One washer, two places. On a street sweeper's brush arm it keeps a rubber torsion element on its shaft; under the brush it keeps the hub on the motor's shaft. An M10 bolt in the shaft's end holds it each time, over a wedge-locking washer pair of 16.6 mm outside diameter.

Interfaces:
- Torsion element: a steel tube end, 42 across, with a 22.1 mm square bore.
- Hub: a flat face with a 20 mm bore. Round it lies the brush disc, 18 mm thick, with a 44 mm hole; the bolt's head (6.4 high) and the locking pair (2.5) must stay inside that hole.
- In both places the shaft ends 0.5 mm below the face.

It must hold 1.5 kN of pull. Wet and gritty. 400 a year.

The square bore sets the least size: its corners lie 15.6 mm from the middle, and the washer should bear beyond them. The brush disc's hole sets the most, 44 mm. At 36 mm across, one washer covers the corners by 2.4 mm and keeps over 3 mm of play in the disc.

I laser cut it from 4.76 mm S235 plate. From the locking pair's mean radius to the far corners is 8.8 mm, so 1,500 N bends it with 13.2 N m. Spread round the locking pair's rim, that is about 67 MPa. With bolt head and locking pair it stacks to 13.7 mm, inside the disc's 18.

The bolt's own tightening loads the washer far more than the pull does, since the shaft's end lies 0.5 mm back and doesn't support it. The usual 50 N m for an M10 of grade 8.8 clamps with about 25 kN. By the same sum that is some 1,100 MPa, where S235 yields at 235: the washer would dish. So the bolt is tightened to only 8 N m in both places. The program's first line notes that torque, and the assembly drawing has to give it too. That clamps with about 4 kN, well over the 1.5 kN of pull, and bends the washer with about 180 MPa.

The hole is 11 mm, the usual clearance for M10. The outline is a square with 17 mm corners, in effect a disc with four short flats. It is tumbled to take off the burrs that would hold it off its seat, then zinc plated.

CAD program (build123d, mm):

```python
"""End washer. Its M10 bolt is tightened to 8 N m only: the shaft's end lies 0.5 back and doesn't support it."""

from build123d import *

PLATE = 4.76
CLEAR = {3: 3.4, 4: 4.5, 5: 5.5, 6: 6.6, 8: 9, 10: 11, 12: 13.5}  # ISO 273 clearance holes


def outline(corners):
    """A face through corners (x, y) or (x, y, radius)."""
    with BuildSketch() as sketch:
        with BuildLine():
            FilletPolyline([c[:2] for c in corners], radius=[c[2] if len(c) > 2 else 0 for c in corners], close=True)
        make_face()
    return sketch.sketch


def oblong(x0, y0, x1, y1, r=3):
    return [(x0, y0, r), (x1, y0, r), (x1, y1, r), (x0, y1, r)]


corners = oblong(-18, -18, 18, 18, 17)
t = PLATE
drilled = [(CLEAR[10], [(0, 0)])]

with BuildPart() as part:
    with BuildSketch():
        add(outline(corners))
        for d, places in drilled:
            with Locations(*places):
                Circle(d / 2, mode=Mode.SUBTRACT)
    extrude(amount=t)

result = part.part
```
